Circuit board of a palm-sized quadcopter, which also serves as its frame.

- Datum: board centre, x right, y toward the nose.
- Clamped between two moulded shells, whose shared outline has 9 mm round pods 22.5 mm out on the diagonals, concave sides of 14.5 mm radius and a 19.6 mm waist.
- Upright motors, 6.0 mm across, are gripped near their lower ends by the lower shell, pass through at the pod centres and must be located sideways. Two 0.5 mm leads rise beside each can on its inboard side and bend inboard over the board, within 4.0 mm of the axis at its top face and 0.9 mm either side of the arm's centreline.
- 1.2 mm screws pass through 15.3 mm out on each diagonal.
- Cell leads with 0.8 mm insulation come up at (8.1, -2.6) and (5.0, -2.8).
- A 0.4 mm aerial wire is soldered 12.3 mm along the front right arm, 1.9 mm to its right looking outward.
- Each rotor pulls up with 0.07 N.

A board that reaches all four motors can be the frame as well, so it is routed from 0.8 mm FR4 to the shells' outline.

Flight hardly loads it. If the board alone carried a rotor's 0.07 N, the section at the screw hole, 4.2 mm wide, would see 0.07 × 7.2 / (4.2 × 0.8² / 6) = 1.1 MPa.

The motor rings are 6.2 mm. Routing may be 0.1 mm out, and they still clear a 6.0 mm can while keeping it upright. That leaves 1.4 mm of board round the can in a 9 mm pod.

Each ring has a notch on its inboard side, 2.0 mm wide and reaching 4.1 mm from the axis. The two leads rise through it, so they are soldered from above.

The screw holes are 1.4 mm, the cell lead holes 1.1 mm and the aerial hole 0.6 mm.

CAD program (CadQuery, mm):

```python
"""Flight board. The load-bearing frame: a notched ring for each motor, a screw hole in each arm, and holes for the cell's leads and the aerial."""

import math
import cadquery as cq

ARM = 22.5  # from the middle to each rotor axis
WAIST = 19.6
SIDE_R = 14.5  # concave sides
POD_D = 9.0
BLEND_R = 1.5  # between side and pod
BOARD_T = 0.8
SCREW_AT = 15.3  # along each arm
SCREW_CLEAR = 1.4
LEAD_WAY_R = 4.1  # from each rotor axis to the inboard end of its notch
RING_D = 6.2  # routed to 0.1 either way, so it always clears the can
NOTCH_W, NOTCH_ROUND = 2.0, 0.5  # the leads rise through a notch in each ring
CELL_LEAD_HOLE = 1.1
CELL_LEAD_AT = ((8.1, -2.6), (5.0, -2.8))  # plated holes for plus and minus
AERIAL_HOLE = 0.6
AERIAL_AT = (12.3, -1.9)  # along the front right arm and across it


def plate():
    """Four concave sides that blend into four round pods."""
    side_at = WAIST / 2 + SIDE_R
    pod_at = ARM / math.sqrt(2)
    apart = math.hypot(side_at - pod_at, pod_at)
    # where the right side meets the front right pod
    angle = math.atan2(pod_at, side_at - pod_at) - math.acos(
        (SIDE_R**2 + apart**2 - (POD_D / 2) ** 2) / (2 * SIDE_R * apart)
    )
    x, y = side_at - SIDE_R * math.cos(angle), SIDE_R * math.sin(angle)
    waist = WAIST / 2
    tip = (ARM + POD_D / 2) / math.sqrt(2)
    return (
        cq.Workplane("XY")
        .moveTo(x, -y)
        .threePointArc((waist, 0), (x, y))
        .threePointArc((tip, tip), (y, x))
        .threePointArc((0, waist), (-y, x))
        .threePointArc((-tip, tip), (-x, y))
        .threePointArc((-waist, 0), (-x, -y))
        .threePointArc((-tip, -tip), (-y, -x))
        .threePointArc((0, -waist), (y, -x))
        .threePointArc((tip, -tip), (x, -y))
        .close()
        .extrude(BOARD_T)
        .edges("|Z")
        .fillet(BLEND_R)
    )


def ring_hole():
    """The way through the board for a can and, on its inboard side, for its leads; x points outward."""
    notch = (
        cq.Workplane("XY")
        .box(LEAD_WAY_R, NOTCH_W, BOARD_T, centered=(True, True, False))
        .edges("|Z")
        .fillet(NOTCH_ROUND)
        .translate((-LEAD_WAY_R / 2, 0, 0))
    )
    return cq.Workplane("XY").circle(RING_D / 2).extrude(BOARD_T).union(notch)


ring = ring_hole().val()
rings = (
    cq.Workplane("XY")
    .polarArray(ARM, 45, 360, 4)
    .eachpoint(lambda place: ring.moved(place))
)

board = (
    plate()
    .cut(rings)
    .faces(">Z")
    .workplane(origin=(0, 0, 0))
    .polarArray(SCREW_AT, 45, 360, 4)
    .hole(SCREW_CLEAR)
    .faces(">Z")
    .workplane(origin=(0, 0, 0))
    .pushPoints(CELL_LEAD_AT)
    .hole(CELL_LEAD_HOLE)
    .faces(">Z")
    .workplane(origin=(0, 0, 0))
    .transformed(rotate=(0, 0, 45))
    .pushPoints([AERIAL_AT])
    .hole(AERIAL_HOLE)
)

result = board
```
